A spring-driven wall clock is wound by a key on this shaft. The shaft carries a grooved brass cone, the fusee, and a great wheel that turns loosely on it.

Datum: the back plate's inner face, z forward.
- Pivot holes: 5 mm through z −4 to 0, and 7 mm through z 47 to 51. End play 0.2 to 0.5 mm.
- Fusee: 8 mm bore from z 10.1 to 43.4, with a recess 10.2 mm wide and 2 mm deep at its front. It must never slip.
- Great wheel: 8 mm bore, z 5 to 10. A wave washer, a shim and a 0.7 mm E-clip for a 6 mm groove press it forward; the clip's front face is at z 3.9.
- Dial: z 71 to 72.2, with an 11 mm hole. The shaft may not stand out of it.
- Key: stock, for a 5 mm square.
- Loads: 2 N·m from the key and 64 N of line pull.
- 300 a year.

The key's 2 N·m sets the material. On a 5 mm square it makes 2000/(0.208 × 125) = 77 MPa, and the corners must outlast years of worn keys, so I turn the shaft from 42CrMo4 and mill the square. The square runs from z 58 to 71.5 and ends just below the dial's face.

The fusee is driven on from behind, up to a 10 mm collar that fills its recess. Only the last 8 mm under the collar is a tight seat, 8.03 mm in the 8 mm bore; the rest is 7.95 mm, so the fusee slides most of the way. At about 180 MPa of pressure and a friction of 0.15, the seat holds some 20 N·m, less what nearby screw holes take away.

The same 7.95 mm diameter carries the great wheel, and a 0.8 mm groove takes the clip. The pivots are 4.95 and 6.95 mm, with shoulders that leave 0.3 mm of end play.

The model, in OpenSCAD:

```openscad
// Fusee arbor.

$fn = 96;

RUN = 0.05;
EDGE = 0.2;
BIG_TIGHT = 0.03;
PLATE_T = 4;
GAP = 47;
SHAKE = 0.15;
FRONT = GAP + PLATE_T;
FOOT_L = 20;
DIAL_Z = FRONT + FOOT_L;
FUSEE_WAVE = [8.2, 14, 0.15, 0.6];  // 25 N press the great wheel forward
FUSEE_SHIM = [8, 14, 0.5];
FUSEE_CLIP = [6, 12, 0.7];
FUSEE_TOP = 43.4;
FUSEE_BORE = 8;
FUSEE_PIVOTS = [5, 7];
KEY_SQUARE = 5;
KEY_SQUARE_Z = 58;
FUSEE_COLLAR = [10, 2];
FUSEE_SEAT = 8;  // the fusee is driven on a short seat, up to the arbor's collar
GREAT_Z = 5;
SHIM_Z = GREAT_Z - FUSEE_WAVE[3] - FUSEE_SHIM[2];
SHOULDER_AT = FUSEE_TOP - FUSEE_COLLAR[1];
FUSEE_ARBOR = [
    -PLATE_T,
    [FUSEE_PIVOTS[0] - RUN, SHAKE],
    [FUSEE_BORE - RUN, SHIM_Z - FUSEE_CLIP[2]],
    [FUSEE_CLIP[0], SHIM_Z + 0.1],
    [FUSEE_BORE - RUN, SHOULDER_AT - FUSEE_SEAT],
    [FUSEE_BORE + BIG_TIGHT, SHOULDER_AT],
    [FUSEE_COLLAR[0], FUSEE_TOP],
    [FUSEE_BORE - RUN, GAP - SHAKE],
    [FUSEE_PIVOTS[1] - RUN, DIAL_Z + 0.5]
];
eps = 0.01;

// Radius and height along a stepped round piece: both ends are chamfered, and a slight step is a lead-in.
function outline(steps) =
    let (
        points = [
            for (i = [1 : len(steps) - 1])
                let (
                    r = steps[i][0] / 2,
                    z = i == 1 ? steps[0] : steps[i - 1][1],
                    slight = i == 1 ? false : abs(r - steps[i - 1][0] / 2) < EDGE,
                    lead = slight ? 0.5 : 0
                )
                each [[r, z + lead], [r, steps[i][1]]]
        ],
        n = len(points),
        r0 = points[0][0],
        z0 = points[0][1],
        r1 = points[n - 1][0],
        z1 = points[n - 1][1],
        first = min(EDGE, (points[1][1] - z0) / 3),
        last = min(EDGE, (z1 - points[n - 2][1]) / 3)
    )
    [
        [r0 - first, z0],
        [r0, z0 + first],
        for (i = [1 : n - 2]) points[i],
        [r1, z1 - last],
        [r1 - last, z1]
    ];

module turned(steps) {
    points = outline(steps);
    rotate_extrude()
        polygon([[0, points[0][1]], each points, [0, points[len(points) - 1][1]]]);
}

// What the mill takes off to leave a square.
module flats(across, start) {
    translate([0, 0, start])
        difference() {
            cylinder(r = across, h = 20);
            translate([-across / 2, -across / 2, -eps])
                cube([across, across, 20 + 2 * eps]);
        }
}

difference() {
    turned(FUSEE_ARBOR);
    flats(KEY_SQUARE, KEY_SQUARE_Z);
}
```
